- Closes a drone's cargo box and hangs it from the belly; one per aircraft, 2,000 a year.
- Datum, mm: the middle of the box, z up from its rim.
- Box: 112 (x) by 120 (y) outside at the rim, corners 9, walls 1.5, narrowing downward with 0.5 degrees of draft. It has 4.5 holes for M4 hand screws at (56, -32, -9) and (-56, 32, -9).
- Belly: flat at z 27, with M4 threads above it at x ±46, y ±45, starting 4.6 higher.
- Cargo of 6 kg; take 180 N for gusts and hard landings.
- The box comes off without tools while the aircraft stands, and can drop only 15 before it meets the ground.
- Rain, knocks.

The lid stays on the aircraft and the box hangs from it. It is moulded in PC-ABS V0 with a 2.2 mm top.

The cap covers the rim and is 10 mm high. Four hollow posts, 12.7 mm across, bridge the other 17 mm to the belly, which takes less plastic than a full-height cap. Each post ends in 4 mm of solid plastic under its M4 head.

A skirt reaches into the box with 0.22 mm of play on each side. It is 14 mm deep, so the box is free of it before it has dropped the 15 mm it has.

Against rain the cap has an outer lip, which laps the box's wall by 2.5 mm. If the cap ended flush with the wall, water would seep in at the rim and run down the skirt into the box. The lip is 1.5 mm thick and stands 1 mm clear of the wall, since a narrower gap would draw water up more strongly. It ends just above the hand screws' 12 mm heads, which reach to 3 mm below the rim. A foam ring on the rim would seal tighter, but the box would rock on it about its two screws, so the rim bears on the cap itself.

Behind the two hand screws the skirt is thickened to 4 mm for heat-set M4 inserts, since threads in plastic would wear with daily use. Each insert carries 90 N, or 90 / (5 x 4) = 4.5 MPa on average. The box's wall pulls 3 mm outside the insert's middle, which adds 6 x 90 x 3 / (5 x 4²) = 20 MPa at the insert's ends. That makes 25 MPa, and PC-ABS yields at about 55. Their holes cross the mould's pull and are drilled in a jig.

CAD program (CadQuery, mm):

```python
"""Payload lid. Here z counts from the ground, and the box's rim lies at 280."""

import math
import cadquery as cq

SIDES = (1, -1)
CLEAR = {2.2: 2.5, 2.5: 2.9, 2.9: 3.2, 3: 3.4, 4: 4.5, 5: 5.5}  # clearance holes
DRAFT = 0.5
BELLY = 307
PAYLOAD_SCREWS = [(side * 46, y) for y in (-45, 45) for side in SIDES]
BOX, BOX_R, BOX_Z, LID_TOP, THUMB_AT = (112, 120), 9, (95, 280), 290, (-32, 271)
INSERT = (5, 4)
BOX_WALL = 1.5
LID_WALL = 2.2
LIP_GAP, LIP_WALL, LIP_DEPTH = 1, 1.5, 2.5  # ends above the heads of the hand screws


def drafted(size, r, wide, narrow, true=None):
    """A moulded block that narrows from wide to narrow along Z; size and corner radius hold at true, or else at narrow."""
    grow = abs((narrow if true is None else true) - wide) * math.tan(math.radians(DRAFT))
    sketch = cq.Sketch().rect(size[0] + 2 * grow, size[1] + 2 * grow)
    if r:
        sketch = sketch.vertices().fillet(r + grow).reset()
    plane = cq.Plane(origin=(0, 0, wide), xDir=(1, 0, 0), normal=(0, 0, narrow - wide))
    return cq.Workplane(plane).placeSketch(sketch).extrude(abs(narrow - wide), taper=DRAFT)


def discs(d, points, wide, narrow):
    """Round posts that narrow upwards to the diameter d."""
    height = narrow - wide
    return (
        cq.Workplane("XY", origin=(0, 0, wide))
        .pushPoints(points)
        .circle(d / 2 + height * math.tan(math.radians(DRAFT)))
        .extrude(height, taper=DRAFT)
    )


THUMB_SEAT, SKIRT_FOOT = BOX[0] / 2 - BOX_WALL - 0.3, THUMB_AT[1] - 5  # the box is clear of the skirt before it meets the ground


def box_plan(inset=0.0):
    """Size and corner radius of the box's outline."""
    return (BOX[0] - 2 * inset, BOX[1] - 2 * inset), BOX_R - inset


def lid_room(inset=LID_WALL):
    """With the bores of the four posts."""
    return (
        drafted(*box_plan(BOX_WALL + inset), SKIRT_FOOT, LID_TOP - inset, BOX_Z[1])
        .faces(">Z")
        .edges()
        .fillet(2)
        .union(discs(12.7 - 2 * inset, PAYLOAD_SCREWS, BOX_Z[1], BELLY - 1.8 - inset))
    )


def make_payload_cap():
    cap = drafted(*box_plan(), BOX_Z[1], LID_TOP, BOX_Z[1]).faces(">Z").edges().fillet(6)
    # the lip laps the box's wall and sheds rain
    cap = cap.union(drafted(*box_plan(-LIP_GAP - LIP_WALL), BOX_Z[1] - LIP_DEPTH, BOX_Z[1] + LIP_WALL))
    cap = cap.cut(drafted(*box_plan(-LIP_GAP), BOX_Z[1] - LIP_DEPTH, BOX_Z[1]))
    cap = cap.union(drafted(*box_plan(BOX[0] / 2 - THUMB_SEAT), BOX_Z[1], SKIRT_FOOT, THUMB_AT[1]))
    cap = cap.union(discs(12.7, PAYLOAD_SCREWS, LID_TOP - 4, BELLY))
    cap = cap.cut(lid_room())
    for side in SIDES:  # pads for the inserts
        pad = drafted((INSERT[1] - 1, 12), 0, LID_TOP - 2, SKIRT_FOOT)
        cap = cap.union(pad.translate((side * (THUMB_SEAT - (INSERT[1] + 1) / 2), side * THUMB_AT[0], 0)))
    screw_holes = (
        cq.Workplane("XY", origin=(0, 0, BELLY - 4))
        .pushPoints(PAYLOAD_SCREWS)
        .circle(CLEAR[4] / 2)
        .extrude(4)
    )
    return cap.cut(screw_holes)


lid = make_payload_cap()
for side in SIDES:
    lid = lid.cut(
        cq.Workplane("YZ", origin=(side * (THUMB_SEAT - 8), side * THUMB_AT[0], THUMB_AT[1]))
        .circle(INSERT[0] / 2)
        .extrude(side * (BOX[0] - THUMB_SEAT + 8))
    )

result = lid
```
